Inside the root of a drone's folding arm, this part carries the pivot and receives the lock. The arm is a thin box tube, 20.4 x 38.4 mm inside. Measured from the pivot, the tube's tail is 15 mm behind. A sprung 3.95 mm lock pin comes from above at 31 mm on front arms and at 40 mm on rear ones, and reaches 3.7 mm below the part's top face. When the arm swings open, the pin arrives from the side, through a notch 12 mm long and 5.5 mm deep in the tube's upper corner, and must rise by itself. The pivot post is 5.96 mm thick. Round it, from below, four disc springs 12.5 mm across push up with 500 N; their 3.3 mm stack starts 0.7 mm below the tube and enters it by a 13.2 mm hole. Two bundles of leads pass lengthwise, each with a 5.2 x 10.2 mm plug. A lead guard 2.5 mm thick covers the tube's tail, held by one M3x8 screw in its middle. The motors lift 43 N at up to 187 mm, and a side push loads the pin with 263 N. 1,200 a year.

Bonding spreads the load into the thin tube without more holes, so the insert is a milled 6061 block, 20.1 x 38.1 x 67 mm, with 0.15 mm for adhesive all round.

A web 8 mm wide in the middle holds the 6 mm pivot bore and keeps the tube from being crushed. It leaves a way 6 mm wide on each side, through which the plugs pass. A window in the web saves mass.

The top flange is 5 mm thick, because the lock pin bears in it; the floor needs only 2.5. A 13 mm recess, 1.65 deep, takes up the spring stack. Slots at 31 and 40 mm let one part serve both arms. They are 5 mm long and 4.2 wide, so an error of 0.5 mm in the pin's distance doesn't matter. On both sides, 30° ramps start 4 mm down, below the pin's tip, and lift it. A thread in the tail holds the lead guard.

The model, in build123d:

```python
"""Root insert. Bonded in the arm's root: a post round the pivot, a flange above and a thinner floor below, a cable way on each side.
As the arm opens, a ramp lifts the lock pin, which then drops into its slot."""

import math
from build123d import *

def tan(angle):
    return math.tan(math.radians(angle))


PITCH = {2: 0.4, 2.5: 0.45, 3: 0.5, 4: 0.7, 8: 0.75}
M3_DEPTH = 7.5
EDGE, LEAD_IN = 0.3, 0.5  # broken edges, and the mouths of bores
BOND = 0.3
ARM_WALL = 0.8
ARM_W = 22
ARM_H = 40
DISC_FITTED = 0.825
DISCS = 4
DISC_ROOM = 13
ARM_FLOAT = 0.7
ARMS = {"front": ((76, -119), -34, 163, 31, 121), "rear": ((63, 121), 28.5, 187, 40, 61.5)}
ARM_TAIL = 15
PIVOT_D = 6
INSERT_REACH, INSERT_FLANGE, INSERT_FLOOR, INSERT_WEB, INSERT_END, INSERT_CHAMFER = 52, 5, 2.5, 8, 3, 1
RAMP_X, RAMP_ANGLE, RAMP_DEPTH, RAMP_OFF, LOCK_SLOT = (27, 41), 30, 4.3, 0.5, (5, 4.2)  # greased


def both(points):
    """The points and their mirror images in x, each once."""
    return [(s * x, *rest) for x, *rest in points for s in ((1, -1) if x else (1,))]


def rounded(corners):
    """A sketch through corners (x, y, radius)."""
    with BuildSketch() as shape:
        Polygon(*[c[:2] for c in corners], align=None)
        for x, y, radius in corners:
            if radius:
                fillet(shape.vertices().sort_by_distance((x, y, 0))[0], radius)
    face = shape.sketch.face()
    return face if face.normal_at().Z > 0 else -face


def half_section(points):
    """A sketch of (radius, z) for a revolve about z."""
    return Plane.XZ * rounded([(*p, 0)[:3] for p in points])


def tapped(d, depth):
    """What drill and tap take out of a blind hole, from z = 0 down."""
    core, end = (d - PITCH[d]) / 2, depth + 2 * PITCH[d]
    with BuildPart() as hole:
        revolve(half_section([(0, 0), (d / 2, 0), (d / 2, -depth), (core, -depth), (core, -end), (0, -end - 0.6 * core)]), Axis.Z)
    return hole.part


def vee(length, depth, slope):
    """What a pointed cutter takes out along x, from z = 0 down."""
    reach = depth / tan(slope)
    with BuildPart() as groove:
        extrude(half_section([(-reach, 0), (reach, 0), (0, -depth)]).rotate(Axis.Z, 90), amount=length / 2, both=True)
        with GridLocations(length, 0, 2, 1):
            Cone(0, reach, depth, rotation=(0, 0, 90), align=(Align.CENTER, Align.CENTER, Align.MAX))
    return groove.part


def at(point, z=(0, 0, 1), x=None):
    """A place whose z axis points that way."""
    return Location(Plane(point, x or ((0, 1, 0) if abs(z[0]) > 0.9 else (1, 0, 0)), z))


INSERT_W, INSERT_H = ARM_W - 2 * ARM_WALL - BOND, ARM_H - 2 * ARM_WALL - BOND
INSERT_ROOM, INSERT_ROOM_Z = INSERT_H - INSERT_FLANGE - INSERT_FLOOR, (INSERT_FLOOR - INSERT_FLANGE) / 2
INSERT_WINDOW = (INSERT_REACH - INSERT_END - PIVOT_D, INSERT_ROOM, 4)
INSERT_WINDOW_X = PIVOT_D + INSERT_WINDOW[0] / 2
DISC_SINK = DISCS * DISC_FITTED - ARM_FLOAT - (ARM_H - INSERT_H) / 2

with BuildPart() as insert:
    with BuildSketch(Plane.YZ.offset(-ARM_TAIL)):
        Rectangle(INSERT_W, INSERT_H)
    extrude(amount=ARM_TAIL + INSERT_REACH)
    chamfer(insert.edges().filter_by(Axis.X), INSERT_CHAMFER)
    with BuildSketch(Plane.YZ):
        with Locations(*both([((INSERT_WEB + ARM_W) / 2, INSERT_ROOM_Z)])):
            Rectangle(ARM_W, INSERT_ROOM)
    extrude(amount=INSERT_REACH, both=True, mode=Mode.SUBTRACT)
    with BuildSketch(Plane.XZ):
        with Locations((INSERT_WINDOW_X, INSERT_ROOM_Z)):
            RectangleRounded(*INSERT_WINDOW)
    extrude(amount=ARM_W, both=True, mode=Mode.SUBTRACT)
    with Locations(at((0, 0, -INSERT_H / 2), (0, 0, -1))):
        Hole(DISC_ROOM / 2, DISC_SINK)
    with Locations(at((0, 0, INSERT_H / 2)), at((0, 0, DISC_SINK - INSERT_H / 2), (0, 0, -1))):
        CounterSinkHole(PIVOT_D / 2, PIVOT_D / 2 + LEAD_IN, INSERT_H / 2, 90)
    with BuildSketch(Plane.XY.offset(INSERT_H / 2)):
        with Locations(*[(arm[3], 0) for arm in ARMS.values()]):
            SlotOverall(*LOCK_SLOT)
    extrude(amount=-2 * INSERT_FLANGE, mode=Mode.SUBTRACT)
    with Locations(*[(arm[3], 0, INSERT_H / 2) for arm in ARMS.values()]):
        add(vee(LOCK_SLOT[0] - LOCK_SLOT[1], LOCK_SLOT[1] / 2 + EDGE, 45), mode=Mode.SUBTRACT)
    with Locations(*[(sum(RAMP_X) / 2, s * (INSERT_W / 2 + RAMP_OFF), INSERT_H / 2) for s in (1, -1)]):
        add(vee(RAMP_X[1] - RAMP_X[0], RAMP_DEPTH, RAMP_ANGLE), mode=Mode.SUBTRACT)
    with Locations(at((-ARM_TAIL, 0, 0), (-1, 0, 0))):
        add(tapped(3, M3_DEPTH), mode=Mode.SUBTRACT)

result = insert.part
```
